Objects held in the crook of a prosthetic finger press on this part, which gives the metal first segment a soft, grippy surface and hides what runs beside it. Datum is the knuckle axle. The segment is 12.6 mm wide, from 1.9 to 14.1 mm above the axle, with 4 mm upper corners. Up to 11 mm ahead, a chin 9.4 mm wide under it reaches down to 0.3 mm above the axle. A 1.2 mm wire with a 1.6 mm ferrule moves along each side, 7.3 mm from the middle plane and between 2 and 9 mm up. The knuckle's fixed cheeks reach 6 mm ahead. The next joint is 41 mm ahead and folds to 119 degrees toward the palm. Greasy gear teeth, 5.75 mm in radius and 5 mm wide, show below the axle on the gripping side. Fingers stand 21 mm apart. 600 a year, plus spares.

Soft, replaceable and needed in hundreds: that is a silicone pressing, and a simple mould pays even at this volume. It is 18 mm wide, which leaves 3 mm between fingers, and runs from 7.5 to 32.7 mm ahead of the axle, clear of the cheeks and the next joint.

Inside, it is 0.2 mm a side smaller than the segment, so it is stretched on and stays without glue. Two side channels reach out to 8.1 mm, which clears the wires by 0.2 mm and the ferrules only just, and leaves at most about 1 mm of skin over them. The front of the underside is cut away in slopes for the folded fingertip.

At the back a skirt hangs round the gear teeth, 6.6 mm wide, with 0.35 mm of clearance. It is 1.15 mm thick at its free edge and grows to nearly 5 mm at axle height. It keeps grease off what is held, though it is no seal.

The model, in CadQuery:

```python
"""Finger sleeve."""

import math
import cadquery as cq

LONG = 41
HALF_W, TOP, BOTTOM, CORNER_R = 6.3, 14.1, 1.9, 4
ROOT_BOTTOM = 3.2
CHIN_X = 11
CHIN_Z = 0.3
LEAD_WAY_Y = 4.7
STRETCH = 0.2
SLEEVE_X, SLEEVE_SHORT_OF, LINK_WAY_Y, LINK_WAY_Z = 7.5, 8.3, 8.1, 9
SLEEVE_SEAM_H, SLEEVE_SEAM_Z = 0.15, (4.3, 4.8)
SKIRT_R, SKIRT_T, SKIRT_HALF_W, SKIRT_ANGLE = 6.1, 1, 3.3, 38  # it covers the sector on the gripping side
SIDES = (1, -1)


def polar(r, degrees):
    return r * math.cos(math.radians(degrees)), r * math.sin(math.radians(degrees))


def mirrored(half):
    """Corners on one side of the u axis, and their twins on the other."""
    return half + [(u, -v) for u, v in reversed(half)]


def block(x0, x1, half_w, z0, z1):
    return cq.Workplane("XY", origin=(x0, 0, z0)).box(x1 - x0, 2 * half_w, z1 - z0, centered=(False, True, False))


def section(x, y0, y1, z0, z1, n, mid):
    """The outline across X: y0 to y1 wide at height mid, z0 to z1 high; n is 2 for an ellipse and 6 for nearly square."""
    y, half, edges = (y0 + y1) / 2, (y1 - y0) / 2, []
    for high, power in zip((z1 - mid, z0 - mid), n):
        turns = [k * math.pi / 400 for k in range(401)]
        rise = [abs(math.sin(t)) ** (2 / power) if 0 < k < 400 else 0 for k, t in enumerate(turns)]
        fine = [(x, y + half * math.copysign(abs(math.cos(t)) ** (2 / power), math.cos(t)), mid + high * r) for t, r in zip(turns, rise)]
        run = [0]
        for a, b in zip(fine, fine[1:]):
            run.append(run[-1] + math.dist(a, b))
        points = [cq.Vector(*p) for p in fine]
        between = []
        for k in range(1, 12):
            s = run[-1] * k / 12
            i = sum(r <= s for r in run) - 1
            between.append(points[i] + (points[i + 1] - points[i]) * ((s - run[i]) / (run[i + 1] - run[i])))
        ways = [cq.Vector(0, 0, way * high).normalized() * (run[-1] / 12) for way in SIDES]
        edges.append(cq.Edge.makeSpline([points[0], *between, points[-1]], tangents=ways, parameters=list(range(13)), scale=False))
    return cq.Wire.assembleEdges(edges)


def even(rows, count):
    """Rows at even steps, on curves through the given ones that never overshoot them."""
    flat = [(*r[:5], *r[5], r[6]) for r in rows]
    steps = [math.hypot(b[0] - a[0], max(abs(v - u) for u, v in zip(a[1:5], b[1:5]))) for a, b in zip(flat, flat[1:])]
    rates = [[(v - u) / h for u, v in zip(a, b)] for a, b, h in zip(flat, flat[1:], steps)]
    slopes = [rates[0], *([2 * p * q / (p + q) if p * q > 0 else 0 for p, q in zip(a, b)] for a, b in zip(rates, rates[1:])), rates[-1]]
    out = []
    for i in range(count):
        s, k = i * sum(steps) / (count - 1), 0
        while k < len(steps) - 1 and s > steps[k]:
            s, k = s - steps[k], k + 1
        t, h = s / steps[k], steps[k]
        ends = zip(flat[k], flat[k + 1], slopes[k], slopes[k + 1])
        r = [(1 + 2 * t) * (1 - t) ** 2 * a + t * (1 - t) ** 2 * h * p + t * t * (3 - 2 * t) * b + t * t * (t - 1) * h * q for a, b, p, q in ends]
        out.append((*r[:5], (r[5], r[6]), r[7]))
    return out


def skin(rows, count=20):
    """A smooth solid through rows."""
    return cq.Solid.makeLoft([section(*r) for r in even(rows, count)])


def skirt():
    """The part of a sleeve that hangs round the sector."""
    outer = SKIRT_R + SKIRT_T
    touch = math.acos(outer / CHIN_X)  # the underside runs from the chin, tangent to the outer circle
    tip = polar(outer / math.cos(touch - math.radians(SKIRT_ANGLE)), -SKIRT_ANGLE)
    return (
        cq.Workplane("XZ")
        .moveTo(SKIRT_R, 0)
        .lineTo(CHIN_X, 0)
        .lineTo(*tip)
        .lineTo(*polar(SKIRT_R, -SKIRT_ANGLE))
        .threePointArc(polar(SKIRT_R, -SKIRT_ANGLE / 2), (SKIRT_R, 0))
        .close()
        .extrude(SKIRT_HALF_W, both=True)
    )


def sleeve_outside(length):
    end = length - SLEEVE_SHORT_OF
    rows = [(SLEEVE_X, -8.8, 8.8, -0.8, 14.7, (2.6, 4), 5.4), (SLEEVE_X + 6, -9, 9, -1.3, 14.8, (2.5, 4), 5.4), (end, -8.8, 8.8, 0.7, 15.1, (2.5, 5), 5.4)]
    # a fine seam runs along each side
    seam = (
        cq.Workplane("XY", origin=(0, 0, SLEEVE_SEAM_Z[0]))
        .polyline(mirrored([(x, half + SLEEVE_SEAM_H) for x, _, half, *_ in rows]))
        .close()
        .extrude(SLEEVE_SEAM_Z[1] - SLEEVE_SEAM_Z[0])
    )
    # room for the closed fist
    fist = (
        cq.Workplane("XZ")
        .polyline([(end + 0.7, 8.4), (end - 3.6, 2.5), (end - 7.5, 1.3), (end - 10, -2.4), (end + 0.7, -2.4)])
        .close()
        .extrude(10, both=True)
    )
    return cq.Workplane(obj=skin(rows, count=8)).union(seam).union(skirt()).cut(fist)


def chin_room():
    return block(-10, CHIN_X, LEAD_WAY_Y, CHIN_Z, ROOT_BOTTOM)


def sleeve_room(length):
    housing = block(-10, length, HALF_W - STRETCH, BOTTOM + STRETCH, TOP - STRETCH).edges("|X and >Z").fillet(CORNER_R - STRETCH)
    link_way = block(-10, length, LINK_WAY_Y, BOTTOM + STRETCH, LINK_WAY_Z).edges("|X").fillet(1.3)
    return housing.union(link_way).union(chin_room())


length = LONG
outside = sleeve_outside(length)
room = sleeve_room(length)

result = outside.cut(room)
```
